A router's table, 3400 mm long, rolls out of the machine like a drawer. Two lengthwise members carry it. Distances are from the table's front edge.

- Each joins a front beam, 60 deep and 120 high, and ends at a 10 mm plate at 3390 mm.
- Rollers bolt under it at 65, 1150, 1690, 2235 and 3200 mm, on pads 90 mm wide and 130 mm long. A hold-down follower acts at 3360 mm.
- Fully out, only the roller at 2235 mm and the follower still bear, so 2235 mm hangs free.
- Table and load weigh 1015 kg, spread evenly over both members.
- Stress under 120 MPa; droop at the front under 15 mm, clearances at roller and follower aside.
- Cross members weld to both sides. The frame is stress-relieved afterwards.

Make 80 a year.

The drawn-out table decides this piece: it is a cantilever 2235 mm long. Half of 1015 kg over 3400 mm is 1.46 N/mm, so the moment at the roller is 1.46 x 2235² / 2 = 3.65 kN m.

I stand a 60 x 120 x 5 hollow section in S235 on edge. Its section modulus, with rounded corners, is 47.8 cm³, which gives 76 MPa. The free length bends 7.6 mm, and the tilt at the roller adds about 4.8, so the front droops 12 mm. Laid flat, the same tube would be far softer.

The height also matches the front beam, so the tops come flush. Sawn to 3330 mm, it fills the length between that beam and the rear plate. Both ends are closed by welding, so a 3 mm vent is drilled in the underside, 200 mm from the front end. Mark that end before welding: with the tube turned round, the vent would lie at 3190 mm, where the last roller pad shuts it, and the tube would go into the furnace sealed.

The part in build123d (millimetres):

```python
"""Runner. x runs to the rear from its middle, which lies 1725 behind the table's front edge; z is up."""

from build123d import *

Z = Vector(0, 0, 1)
VENT, VENT_END = 3, 200  # a hole near one end lets the air out of a closed tube while it is welded and stress-relieved
TABLE_L = 3400
TABLE_BEAM = (60, 120, 5)
RUNNER_END = 10
RUNNER_L = TABLE_L - TABLE_BEAM[0] - RUNNER_END
HIGH = (Align.CENTER, Align.CENTER, Align.MAX)


def holes(points, out, d, depth):
    """Holes in a face which looks along out; a tapped hole has its thread's diameter."""
    with Locations(*[Plane(p, z_dir=out) for p in points]):
        Cylinder(d / 2, depth, align=HIGH, mode=Mode.SUBTRACT)


def tube(width, height, wall):
    """A hollow section across x."""
    with BuildSketch(Plane.YZ) as section:
        RectangleRounded(width, height, 2 * wall)
        RectangleRounded(width - 2 * wall, height - 2 * wall, wall, mode=Mode.SUBTRACT)
    return section.sketch


def vent(section, length, out):
    """In the wall of a tube that looks along out."""
    width, height, wall = section
    holes([(VENT_END - length / 2, out.Y * width / 2, out.Z * height / 2)], out, VENT, wall)


section = TABLE_BEAM
length = RUNNER_L
vented = -Z

with BuildPart() as part:
    extrude(tube(*section), amount=length / 2, both=True)
    vent(section, length, vented)

result = part.part
```
